- This housing tilts ±120° between the two cheeks of a robot's wrist fork and carries the tool drive.
- Datum: the wrist centre; x to the tool, y left along the tilt axis.
- Left, y 105: tilt reducer, body Ø236, 45 deep, thirty M10 on Ø258, flange Ø280.
- Front, x 216: tool reducer, body Ø190, 60 deep, twenty-four M8 on Ø212.
- Right: a fixed Ø120 trunnion on the tilt axis. The cheek's face is at y −124.
- Inside: a pair of mitre gears, Ø110 over the tips, meeting at the wrist centre, in oil.
- Away from the tool, the fork leaves 175 mm round the tilt axis.
- Loads: 360 kg, 590 mm from the tilt axis; peaks of 6.1 kNm in tilt and 3.1 kNm at the tool.
- Zero gauges for both axes need a place on the right side.
- 60 a year.

The load is 3,532 N × 0.59 m = 2.1 kNm at rest. It passes through a short body that must keep a reducer, a bearing and a mitre pair in line. Ductile iron gives that stiffness and takes the many short threads. The price is weight at the wrist. The crossing rooms inside need a core, so the part is sand-cast and only its three seats, one pad and the face of the filler's boss, on which the plug's collar seals, are milled.

Two drums cross at the wrist centre with 18 mm blends. The left one has radius 140, which leaves 6 mm outside the M10 threads. The front one has radius 117, which leaves 7 mm outside the M8.

The two M10 holes nearest the tool end over the cast front room. At the 24.5 mm of the other twenty-eight they would stop 1 mm from it, and a core that shifts by that much would let oil into their threads. So these two are 21.5 mm deep, which leaves 3 mm. Their 18 mm of thread still takes the reducer's screws, which go in 17 mm, but it ends 3.5 mm above the drill's shoulder and needs a bottoming tap.

On the right, a stub of radius 99 ends at y −122, 2 mm from the cheek. Its seat is 29 deep and takes a thin 120 × 150 × 16 ball bearing with a lip seal outside it.

A flat pad at y −119 carries one axis's zero notch and the threads for the other's gauge. Filler and drain are M16 × 1.5.

The part in CadQuery (millimetres):

```python
"""Swing housing."""

import math
import cadquery as cq


def facing_x(x, y=0, z=0, way=1):
    return cq.Plane((x, y, z), (0, 1, 0), (way, 0, 0))


def facing_y(y, x=0, z=0, way=1):
    return cq.Plane((x, y, z), (1, 0, 0), (0, way, 0))


def polar(radius, angle):
    return radius * math.cos(math.radians(angle)), radius * math.sin(math.radians(angle))


def circle_of(count, diameter, start=0):
    return [polar(diameter / 2, start + 360 * k / count) for k in range(count)]


CENTRE = [(0, 0)]
COARSE = {6: 1, 8: 1.25, 10: 1.5, 16: 2}
DRILL_POINT = 118


class Holes:
    """Holes that go into a face. The depth of a tapped hole is that of its thread."""

    def __init__(self, at, spots, d, depth, kind="drill", blind=False, runout=0):
        self.at = at
        self.spots = spots
        self.d = d
        self.depth = depth
        self.kind = kind  # or "tap"
        self.blind = blind
        self.runout = runout  # drilled beyond a blind thread, if not three pitches

    @property
    def pitch(self):
        return COARSE[self.d]

    @property
    def drill_depth(self):
        return self.depth + ((self.runout or 3 * self.pitch) if self.kind == "tap" and self.blind else 0)


def taps(at, spots, d, depth, blind=True, runout=0):
    return Holes(at, spots, d, depth, "tap", blind, runout)


class Reducer:
    """A cycloidal unit. z = 0 is the seat of its case; the back is at -sink."""

    def __init__(self, flange_d, body_d, sink, ring_screw, ring):
        self.flange_d = flange_d
        self.body_d = body_d
        self.sink = sink
        self.ring_screw = ring_screw
        self.ring = ring


TIGHT = 0.03
LEAD_IN = 1
DRAFT = 1.5
LEAN = math.tan(math.radians(DRAFT))
PLUG_D = 16
WRIST = Reducer(280, 236, 45, 10, circle_of(30, 258, 6))
HAND = Reducer(234, 190, 60, 8, circle_of(24, 212, 7.5))
A5_SEAT_Y, A6_SEAT_X = 105, 216
SWING_R, STUB_R, STUB_Y = 117, 99, -122
A5_RING = taps(facing_y(A5_SEAT_Y), WRIST.ring[1:-1], WRIST.ring_screw, 20)
# The two nearest the tool are shallower, to keep 3 from the cast front room
A5_RING_FRONT = taps(A5_RING.at, [WRIST.ring[0], WRIST.ring[-1]], WRIST.ring_screw, 18, runout=3.5)
A6_RING = taps(facing_x(A6_SEAT_X), HAND.ring, HAND.ring_screw, 18)
BALL_61824 = (120, 150, 16)
SWING_SEAL = (120, 150, 12)
SWING_SEAT = (BALL_61824[1] - TIGHT, SWING_SEAL[2] + 1 + BALL_61824[2])  # diameter, depth
SWING_FILLER = taps(facing_y(SWING_R + 3, 164), CENTRE, PLUG_D, 24, False)
SWING_DRAIN = taps(facing_x(-STUB_R - 4, -62, 0, -1), CENTRE, PLUG_D, 22, False)
ARM_PITCH = 25
SHORT_ARM = 55
A5_MARK_R, A6_MARK_X = 126, 255
SWING_PAD_Y = -SWING_R - 2
A6_GAUGE_ARM = taps(facing_y(SWING_PAD_Y, A6_MARK_X, 0, -1), [(-SHORT_ARM, 0), (-SHORT_ARM - ARM_PITCH, 0)], 6, 10)
A5_NOTCH = Holes(facing_y(SWING_PAD_Y, A5_MARK_R, 0, -1), CENTRE, 6, 1, blind=True)


def turned(profile, at=cq.Plane.XY()):
    """Revolves corners (radius, height), or (radius, height, rounding), about the normal of at."""
    half = cq.Workplane(cq.Plane(at.origin, at.xDir, -at.yDir)).moveTo(*profile[0])
    for before, p, after in zip(profile, profile[1:], profile[2:] + profile[:1]):
        if len(p) == 2:
            half = half.lineTo(*p)
            continue
        c = cq.Vector(*p[:2])
        a, b = ((cq.Vector(*q[:2]) - c).normalized() for q in (before, after))
        angle = a.getAngle(b) / 2
        start, end = (c + v * (p[2] / math.tan(angle)) for v in (a, b))
        middle = c + (a + b).normalized() * (p[2] / math.sin(angle) - p[2])
        half = half.lineTo(start.x, start.y).threePointArc((middle.x, middle.y), (end.x, end.y))
    return half.close().revolve(360, (0, 0, 0), (0, 1, 0))


def pad(length, width, radius, at, depth):
    """A cast pad with that top, which widens by the draft as it goes down into the body."""
    by = depth * LEAN
    top = cq.Sketch().rect(length, width).vertices().fillet(radius)
    foot = cq.Sketch().rect(length + 2 * by, width + 2 * by).vertices().fillet(radius + by)
    return cq.Workplane(at).placeSketch(top, foot.moved(cq.Location((0, 0, -depth)))).loft(ruled=True)


def boss(diameter, at, depth, edge=3):
    return turned([(0, 0), (diameter / 2, 0, edge), (diameter / 2 + depth * LEAN, -depth), (0, -depth)], at)


def band(inner_d, outer_d, z0, z1):
    return [(inner_d / 2, z0), (outer_d / 2, z0), (outer_d / 2, z1), (inner_d / 2, z1)]


def seat(diameter, at, depth):
    """The bore of a seat with its lead-in."""
    r = diameter / 2
    return turned([(0, 0), (r + LEAD_IN, 0), (r, -LEAD_IN), (r, -depth), (0, -depth)], at)


def drills(h):
    """The drills of a hole pattern; a blind hole ends in the drill's point."""
    r = h.d / 2
    profile = [(0, 1), (r, 1)]
    core = r - h.pitch / 2 if h.kind == "tap" else r
    if h.blind:
        profile += [(r, -h.depth), (core, -h.depth)] if core < r else []
        profile += [(core, -h.drill_depth), (0, -h.drill_depth - core / math.tan(math.radians(DRILL_POINT / 2)))]
    else:
        profile += [(r, -h.depth - 1), (0, -h.depth - 1)]
    drill = turned(profile).val()
    return cq.Workplane(h.at).pushPoints(h.spots).eachpoint(lambda place: drill.moved(place), True)


def swing_skin():
    r = WRIST.flange_d / 2
    stub = turned([(0, STUB_Y - 40), (STUB_R, STUB_Y - 40), (STUB_R, -50, 200), (r, 60, 120), (r, A5_SEAT_Y + 60), (0, A5_SEAT_Y + 60)],
                  cq.Plane((0, 0, 0), (-1, 0, 0), (0, 1, 0)))
    front = turned([(0, 0), (STUB_R - 14, 0), (SWING_R, 85, 150), (SWING_R, A6_SEAT_X), (0, A6_SEAT_X)], facing_x(0))
    return (
        stub.union(front)
        .edges("not (%LINE or %CIRCLE)").fillet(18)  # where the two bodies meet
        .cut(turned(band(0, 2 * r + 6, 0, 100), facing_y(A5_SEAT_Y)))
        .intersect(cq.Workplane("XY").box(600, -2 * STUB_Y, 600))
        .union(boss(34, SWING_FILLER.at, 12))
        .union(pad(100, 28, 8, facing_y(SWING_PAD_Y, A5_MARK_R + 36, 0, -1), 12))  # for the A5 notch and the A6 gauge
    )


def swing_rooms():
    """The rooms of both reducers and of the last mitre pair, as cast"""
    a5, a6, back = WRIST.body_d / 2 - 3, HAND.body_d / 2 - 3, A6_SEAT_X - HAND.sink - 6
    rear = turned([(0, STUB_Y - 20), (70, STUB_Y - 20), (70, -88), (82, -78, 10), (86, -35), (a5, A5_SEAT_Y - WRIST.sink - 8), (a5, 140), (0, 140)], facing_y(0))
    front = turned([(0, 0), (62, 0), (62, 115), (a6 + 6, back), (a6 + 6, A6_SEAT_X - 30), (a6, A6_SEAT_X - 24), (a6, A6_SEAT_X + 20), (0, A6_SEAT_X + 20)], facing_x(0))
    return rear.union(front)


swing = (
    swing_skin()
    .cut(swing_rooms())
    .cut(seat(WRIST.body_d, A5_RING.at, WRIST.sink + 2))
    .cut(seat(HAND.body_d, A6_RING.at, 30))
    .cut(seat(SWING_SEAT[0], facing_y(STUB_Y, way=-1), SWING_SEAT[1]))
)
for holes in (A5_RING, A5_RING_FRONT, A6_RING, SWING_FILLER, SWING_DRAIN, A5_NOTCH, A6_GAUGE_ARM):
    swing = swing.cut(drills(holes))

result = swing
```
